Hands reach past the wax bath of this tissue processor to change reagent cans, and the bath runs at 65 C with a heater at up to 70 C beneath. Design a guard round it that also keeps heat in.

Datum: x rearward and y left from machine centre, z up from the floor. The bath's outside is x -255 to 61, y -88 to 262, floor z 372, with a 1.5 mm heater mat under the floor. Its front rises to z 539, its sides to z 672. The heater's flat tail climbs the y -88 side. Tapped M3 bosses stand on the bath at z 522: two on the front, 10 mm long, at y 36 and 130; one on each side, 6 mm long, at x 0. A bulkhead stands 1 mm behind the bath. Flaps hinge along the front at z 541. Cans slide underneath, their bodies up to z 320. Their necks stand beside the bath, with caps up to z 350 that reach in to y 273.5 and y -109.5. Wax may drip on it. Quantity: 400 a year.

An air gap does both jobs, so the guard is an open-topped tray hung round the bath on its bosses: 10 mm clear in front, 6 mm at the sides. The back stays open, since the bulkhead covers it.

I make it from 1.5 mm steel, laser-cut and folded up on three sides from the floor, then powder-coated so that wax wipes off. The front corners are left open by 2.1 mm. They carry no load, and leaving them saves welding and grinding.

The floor's underside is at z 364. That leaves 44 mm above the can bodies and 5 mm of air between the floor and the heater mat. The caps stay outside the guard's sides, and their tops pass 14 mm below the level of its floor. The upper edge stops at z 536, 5 mm below the flap hinges. Above that the bath's sides stay bare. Just over the edge their steel can be nearly as hot as the 65 C wax, and an arm reaching down to the cans can touch it. There the guard misses its first job: its sides must rise to z 630, clear of the flap stays' nuts at z 643, with the heater's leads brought up inside them.

Four 3.6 mm holes match the M3 bosses. With the cans and screws out, the guard drops straight down, which gives access to the heater.

The model, in build123d:

```python
"""Jacket."""

from build123d import *

CUT = Mode.SUBTRACT
AFT = (1, 0, 0)
LEFT = (0, 1, 0)
UP = (0, 0, 1)


def grid(us, vs):
    return [(u, v) for u in us for v in vs]


THIN = 1.5
BATH_X = (-255, 61)
BATH_Y = (-88, 262)
BATH_FLOOR = 372
JACKET_Z, JACKET_YS, JACKET_X, FRONT_GAP, SIDE_GAP = 522, (130, 36), 0, 10, 6
JACKET_FRONT, JACKET_SIDES = BATH_X[0] - FRONT_GAP - THIN, (BATH_Y[0] - SIDE_GAP - THIN, BATH_Y[1] + SIDE_GAP + THIN)
FLAP_HINGE = (BATH_X[0] - 2, 541)


def outline(points):
    """A closed sketch. (u, v, r) rounds that corner; (u, v, um, vm) is reached by an arc through (um, vm)."""
    with BuildSketch() as sketch:
        with BuildLine():
            for p, q in zip(points[-1:] + points, points):
                ThreePointArc(p[:2], q[2:], q[:2]) if len(q) == 4 else Line(p[:2], q[:2])
        make_face()
        for u, v, r in (p for p in points if len(p) == 3):
            fillet(sketch.vertices().sort_by_distance((u, v, 0))[0], r)
    return sketch.sketch


def prism(axis, a, b, sketch, mode=Mode.ADD, on=Location(), taper=0):
    """Extrudes a sketch or outline from a to b. Its (u, v) are (y, z) along X, (x, z) along Y and (x, y) along Z."""
    plane, way = {"X": (Plane.YZ, AFT), "Y": (Plane.XZ, LEFT), "Z": (Plane.XY, UP)}[axis]
    start, end = on * Pos(Vector(way) * a), on * Pos(Vector(way) * b)
    sketch = outline(sketch) if isinstance(sketch, list) else sketch
    extrude(start * plane.location * sketch, abs(b - a), dir=(end.position - start.position).normalized(), taper=taper, mode=mode)


def rounds(axis, a, b, d, centres=((0, 0),), mode=Mode.ADD, on=Location()):
    with BuildSketch() as sketch:
        with Locations(*centres):
            Circle(d / 2)
    prism(axis, a, b, sketch.sketch, mode, on)


def holes(axis, a, b, d, centres=((0, 0),), on=Location()):
    rounds(axis, a, b, d, centres, CUT, on)


def inset(points, t):
    """The open line that runs t to the left of the given one."""
    ways = [(Vector(q[:2]) - Vector(p[:2])).normalized() for p, q in zip(points, points[1:])]
    moved = []
    for p, a, b in zip(points, ways[:1] + ways, ways + ways[-1:]):
        step = (a + b) * (t / (1 + a.dot(b)))
        moved.append((p[0] - step.Y, p[1] + step.X, *[r - t if a.cross(b).Z > 0 else r + t for r in p[2:]]))
    return moved


def fold(axis, a, b, t, points):
    """Sheet folded along the points, its metal on their left, with inside radius t."""
    bends = [(*q, 2 * t if (Vector(q) - Vector(p)).cross(Vector(r) - Vector(q)).Z > 0 else t) for p, q, r in zip(points, points[1:], points[2:])]
    face = [points[0], *bends, points[-1]]
    prism(axis, a, b, face + inset(face, t)[::-1])


with BuildPart() as part:
    x, y0, y1, z0, z1 = JACKET_FRONT, *JACKET_SIDES, BATH_FLOOR - 8, FLAP_HINGE[1] - 5
    fold("X", x + 3, BATH_X[1], THIN, [(y0, z1), (y0, z0), (y1, z0), (y1, z1)])
    fold("Y", y0 + 3, y1 - 3, THIN, [(x, z1), (x, z0), (0, z0)])
    holes("X", x, x + THIN, 3.6, grid(JACKET_YS, [JACKET_Z]))
    holes("Y", y0, y1, 3.6, [(JACKET_X, JACKET_Z)])

result = part.part
```
